The moving plate of a small holding brake is pushed by four springs, 59 N in all, onto a friction disc that rubs between 28 and 36 mm diameter, and is pulled back 0.12 mm (0.28 mm when worn) by a magnet yoke. The yoke's poles are rings of 14.5 to 23.5 mm and 37 to 48 mm, and the 3.2 mm springs press at radius 21 mm, at 45° and every 90°. Three posts of 4.5 mm diameter at the same radius, at 30°, 150° and 270°, must guide the plate and stop it turning under 0.38 N m; a 6 mm wide connector block starts 19.6 mm from the axis at 90°, a 10 mm shaft turns in the middle, and the motor is built 30,000 times a year.

It has to carry flux and lie flat, so it is a blank of low-carbon DC01, 2.5 mm thick, ground on both faces and phosphated. One compound die cuts the whole outline.

The plate covers both poles: 48 mm outside, 14.5 mm in the bore, which also clears the shaft by 2.25 mm. At the inner pole's edge its section is π × 23.5 × 2.5 = 185 mm² against the pole's 269 mm². The plate therefore saturates before that pole does, the price of a short brake.

Three open notches, 4.65 mm wide, ride on the posts with 0.15 mm of play. That lets the plate slide freely and turn about 0.2° each way. The load on each post is 0.38 / 0.021 / 3 = 6 N.

A fourth notch, 7 mm wide with its floor at 19 mm, clears the connector block. The springs press on plain metal between the notches.

CAD program (CadQuery, mm):

```python
"""Armature."""

import math
import cadquery as cq

CAST_R = 1  # corners of the notches
BRAKE_D = 48
YOKE_BORE = 14.5
BRAKE_PCD = 42  # posts and springs
SPACER_ANGLE = 30
ARMATURE_T = 2.5
PLATE_D = 52  # fixed plate on the disc's other side; here it only takes the connector's notch out past the rim
SPACER_D = 4.5
GUIDE_PLAY = 0.15
SOCKET_NOTCH = (7, 19)  # for the connector block: width, and its floor from the axis


def circle_of(diameter, count, start=0):
    """The places of a bolt circle."""
    return [(diameter / 2 * math.cos(a), diameter / 2 * math.sin(a)) for a in (math.radians(start + k * 360 / count) for k in range(count))]


SPACERS = circle_of(BRAKE_PCD, 3, SPACER_ANGLE)


def socket_notch():
    return (
        cq.Workplane("XY", origin=(0, SOCKET_NOTCH[1], 0))
        .box(SOCKET_NOTCH[0], PLATE_D / 2, ARMATURE_T, centered=(True, False, False))
        .edges("|Z")
        .fillet(CAST_R)
    )


def guide_slots():
    width = SPACER_D + GUIDE_PLAY
    return (
        cq.Workplane("XY")
        .polarArray(BRAKE_PCD / 2 + SPACER_D, SPACER_ANGLE, 360, len(SPACERS))
        .slot2D(2 * SPACER_D + width, width)
        .extrude(ARMATURE_T)
    )


def on_notched_rim(edge):
    c = edge.Center()
    return abs(math.hypot(c.x, c.y) - BRAKE_D / 2) < 0.01 and abs(c.y) > 1


armature = (
    cq.Workplane("XY")
    .circle(BRAKE_D / 2)
    .extrude(ARMATURE_T)
    .cut(guide_slots())
    .cut(socket_notch())
    .edges("|Z")
    .filter(on_notched_rim)
    .fillet(CAST_R)
    .faces(">Z")
    .workplane(origin=(0, 0, 0))
    .hole(YOKE_BORE)  # covers the inner pole
)

result = armature
```
